Two parallel legs and a cross tube form a burner under a camp griddle. This part is one leg, and 100,000 a year are needed.

Datum: the middle of the leg's axis; y along it, z up, in mm.

- Gas and air arrive from one side at y 0, through a cross tube whose end is hollowed to an 11 mm radius. Its inside is 13 wide and 18 high.
- Each leg burns about 1 kW and heats a plate 356 mm long, whose underside is 45 above the axis. Flames should spread over at least half that length, at about 10 W/mm² of port.
- Both ends must be closed. They rest on supports at z -0.6, with M4 screws at y ±129.5.
- The metal reaches about 400 °C and must be free to grow. Outdoors, grease drips.

The cross tube's hollowed end fits a 22 mm round, so I start from 22 x 0.6 mm tube in 304 stainless, which stands 400 °C and damp.

End caps would be two more parts and two more welds. Instead both ends are pressed flat over 18 mm, which closes them and makes the fixing tabs at once. The leg is 275 mm long, and each tab lies with its underside at -0.6 mm, right on its support. Each tab has a slot for its M4 screw, 5.5 mm wide and 7.5 mm long in y. Between the screws the leg grows 259 x 17e-6 x 380 = 1.7 mm, and round 5.5 mm holes would leave only 0.75 mm at each end, 1.5 mm in all: 0.2 mm short, even with both screws dead centre. The slots leave 1.75 mm at each end. Growth takes 0.85 mm of that, and 0.9 mm remains for supports that sit a little off their places.

Thirty-one ports of 2 mm give 97 mm², or 10 W/mm². At 6 mm pitch they cover 180 mm, all on the part of the tube that stays round. A 13 mm hole in the side lets the mixture in.

CAD program (CadQuery, mm):

```python
"""Burner tube. One leg of the H, along Y, pressed shut at both ends."""

from math import pi
import cadquery as cq

THIN = 0.6
WIDE = 5.5
SCREW_SLOT = 7.5  # length along Y, so that the hot leg can grow between its screws
TUBE_D = 22
TUBE_LENGTH = 275
TUBE_FLAT = 18
TUBE_SCREW = 8
CROSS_HOLE = 13
PORT_D = 2
PORT_PITCH = 6
TUBE_PORTS = 31

end, wide = TUBE_LENGTH / 2, pi * (TUBE_D - THIN) / 2 + THIN
flat, round_ = end - TUBE_FLAT, end - TUBE_FLAT - 1.2 * TUBE_D


def half(wall):
    """Half the tube, solid, drawn in by wall: the round length and the taper to the flat."""
    d = TUBE_D - 2 * wall
    taper = (
        cq.Workplane("XZ")
        .workplane(offset=round_)
        .slot2D(d + 0.01, d)
        .workplane(offset=flat - round_)
        .slot2D(wide - 2 * wall, 2 * THIN - 1.9 * wall)
        .loft()
    )
    return cq.Workplane("XZ").slot2D(d + 0.01, d).extrude(round_).union(taper)


pressed = cq.Workplane("XZ").workplane(offset=flat).slot2D(wide, 2 * THIN).extrude(TUBE_FLAT)
tube = half(0).cut(half(THIN)).union(pressed).mirror("XZ", union=True)

screws = (
    cq.Workplane("XY")
    .rarray(1, TUBE_LENGTH - 2 * TUBE_SCREW, 1, 2)
    .slot2D(SCREW_SLOT, WIDE, 90)
    .extrude(TUBE_D, both=True)
)
ports = (
    cq.Workplane("XY")
    .rarray(1, PORT_PITCH, 1, TUBE_PORTS)
    .circle(PORT_D / 2)
    .extrude(TUBE_D)
)
cross = cq.Workplane("YZ").circle(CROSS_HOLE / 2).extrude(TUBE_D)

result = tube.cut(screws).cut(ports).cut(cross)
```
